Forearm roll on a welding robot: design the wheel that sits on the reducer's hollow input shaft and is driven by the motor's pinion.

Datum is the shoulder on the input shaft. From there the shaft is 32 mm in diameter and 15 mm long, with a 3 x 3 mm key from 2 to 12 mm that stands 1.2 mm proud. The pinion has 26 teeth of module 1, with a 20° pressure angle, and occupies 7.5 to 16.5 mm. Its axis is 38 mm away. The chamber round the wheel is 76 mm in diameter and ends 18 mm from datum.

The pinion delivers up to 1.44 N m and turns at up to 6,500 rpm, often reversing. Everything runs in grease. Cables pass through the hollow shaft, so its end must stay open. Flanks are finished by an outside gear shop. We need 40 a year.

Centres of 38 mm at module 1 allow 76 teeth, so the wheel has 50 and turns the reducer at 1 : 1.92.

Tooth force is only 1.44 / 0.013 = 111 N, but the teeth run fast and reverse often. Case-hardened 16MnCr5 resists that wear. The wheel is turned, hobbed, broached, hardened and ground in the bore.

It is 16 mm long. The teeth occupy 8 to 16 mm, inside the pinion's width by 0.5 mm at each end, and 2 mm remain to the chamber's end. The first 8 mm form a 42 mm hub with room for an M4 set screw away from the teeth.

The 32 mm bore goes right through and leaves the cable way open. Below the tooth roots, 6.3 mm of metal remains over the keyway. The key carries 2.77 / 0.016 = 173 N, about 21 MPa on its flank. The screw only keeps the wheel against the shoulder.

The model, in build123d:

```python
"""Roll gear."""

import math
from collections import namedtuple
from build123d import *

X, Y, Z = Vector(1, 0, 0), Vector(0, 1, 0), Vector(0, 0, 1)
HERE, CUT = Location(), Mode.SUBTRACT
Key = namedtuple("Key", "w h shaft hub start length")  # DIN 6885 A: depths in shaft and hub; start: from a motor's flange
KEYS = {8: Key(3, 3, 1.8, 1.4, 6, 16), 19: Key(6, 6, 3.5, 2.8, 12, 25), 22: Key(6, 6, 3.5, 2.8, 12, 25), 35: Key(10, 8, 5, 3.3, 12, 25)}  # 3 x 3 on 8 mm, as servo motors have it
WAVE_KEY, MITRE_KEY, PULLEY_KEY = (KEYS[8]._replace(start=z, length=10) for z in (-25, 12, 59))
Wave = namedtuple("Wave", "rating ratio od body pcd out out_pcd out_m spigot shaft bore grams")
ROLL_WAVE = Wave("hollow unit 25, 51 N m", 50, 110, 86, 100, 60, 39, 4, 76, 32, 25, 1450)
ROLL_MODULE = 1
ROLL_WHEEL = 50
BACKLASH = 0.05  # of the module, off each gear


def frame(origin, z=Z, x=None):
    """A place whose z axis points the given way."""
    return Plane(origin, x_dir=x or (Y if abs(Vector(z).X) > 0.99 else X), z_dir=z).location


def polar(r, angle):
    return r * math.cos(math.radians(angle)), r * math.sin(math.radians(angle))


NEAR = frame((0, 0, 0), -Y)


def outline(points):
    """A flat face through corners (x, y) or (x, y, radius)."""
    corners, edges, ends = [Vector(p[0], p[1]) for p in points], [], []
    for k, (p, c) in enumerate(zip(points, corners)):
        a, b = (corners[k - 1] - c).normalized(), (corners[(k + 1) % len(points)] - c).normalized()
        r, half = p[2] if len(p) > 2 else 0, math.radians(a.get_angle(b)) / 2
        ends.append([c + a * r / math.tan(half), c + (a + b).normalized() * (r / math.sin(half) - r), c + b * r / math.tan(half)] if r else [c])
    for before, corner in zip(ends[-1:] + ends, ends):
        if (corner[0] - before[-1]).length > 1e-6:
            edges.append(Edge.make_line(before[-1], corner[0]))
        if len(corner) > 1:
            edges.append(Edge.make_three_point_arc(*corner))
    return Face(Wire(edges))


def span(x0, x1, y0, y1, r=0):
    return [(x0, y0, r), (x1, y0, r), (x1, y1, r), (x0, y1, r)]


def pad(points, z0, z1, at=HERE, mode=Mode.ADD):
    extrude(at * Pos(0, 0, z0) * outline(points), z1 - z0, dir=Plane(at).z_dir, mode=mode)


def disc(d, z0, z1, at=HERE, mode=Mode.ADD):
    """A round boss or hole at one place, or at each of a list of places that face one way."""
    places = at if isinstance(at, list) else [at]
    extrude([p * Pos(0, 0, z0) * Face(Wire.make_circle(d / 2)) for p in places], z1 - z0, dir=Plane(places[0]).z_dir, mode=mode)


def spin(profile, at=HERE, mode=Mode.ADD):
    """Revolves corners (radius, z) about the z axis of a place."""
    revolve(at * NEAR * outline(profile), Axis(at), mode=mode)


def stepped(outside, inside=(), edge=0.5, root=0):
    """A turned profile from lengths (diameter, from, to) in rising order; every outer corner has a lead-in chamfer. root: the radius of inner corners."""
    corners = [(d / 2, z) for d, *ends in outside for z in ends]
    corners += [(d / 2, z) for d, *ends in inside or [(0, outside[0][1], outside[-1][2])] for z in ends][::-1]
    profile = []
    for k, c in enumerate(map(Vector, corners)):
        a, b = c - Vector(corners[k - 1]), Vector(corners[(k + 1) % len(corners)]) - c
        broken = c.X > 0 and a.cross(b).Z > 0 and min(a.length, b.length) > 2 * edge
        radius = [root] if root and a.cross(b).Z < 0 else []
        profile += [(round(p.X, 4), round(p.Y, 4), *radius) for p in ([c - a.normalized() * edge, c + b.normalized() * edge] if broken else [c])]
    return profile


def cut_teeth(module, teeth, z0, z1):
    """Involute gaps of 20 degrees round a blank; a tooth stands on the x axis."""
    pitch, angle = module * teeth / 2, math.radians(20)
    base, root, tip = pitch * math.cos(angle), pitch - 1.25 * module, pitch + 1.1 * module
    involute = lambda a: math.tan(a) - a
    half = lambda r: math.degrees((math.pi / 2 + BACKLASH) / teeth + involute(math.acos(min(base / r, 1))) - involute(angle))
    low = max(base, root)
    flanks = [[Vector(polar(r, s * half(r))) for r in (low, pitch, tip)] for s in (1, -1)]
    feet = [Vector(polar(root, s * half(root))) for s in (1, -1)]
    edges = [Edge.make_three_point_arc(*f) for f in flanks] + [Edge.make_line(flanks[0][-1], flanks[1][-1]), Edge.make_line(*feet)]
    edges += [Edge.make_line(foot, f[0]) for foot, f in zip(feet, flanks) if root < base]
    gap = Face(Wire(edges))
    extrude([Pos(0, 0, z0) * Rot(0, 0, (k + 0.5) * 360 / teeth) * gap for k in range(teeth)], z1 - z0, dir=Z, mode=CUT)


def radial(z, r=0):
    """Where a set screw stands in a hub: on its -y side."""
    return frame((0, -r, z), -Y)


def keyway(shaft, z0, z1, key=None):
    key = key or KEYS[shaft]
    pad(span(0, shaft / 2 + key.hub, -key.w / 2, key.w / 2), z0, z1, mode=CUT)


def roll_gear_blank(stock=0):
    return stepped([(42, 0, 8), (ROLL_MODULE * (ROLL_WHEEL + 2), 8, 16)], [(ROLL_WAVE.shaft - 2 * stock, 0, 16)], 0.3, 1)


with BuildPart() as gear:
    spin(roll_gear_blank())
    cut_teeth(ROLL_MODULE, ROLL_WHEEL, 8, 16)
    keyway(ROLL_WAVE.shaft, 0, 16, WAVE_KEY)
    disc(4, 0, 21, radial(4), CUT)

result = gear.part
```
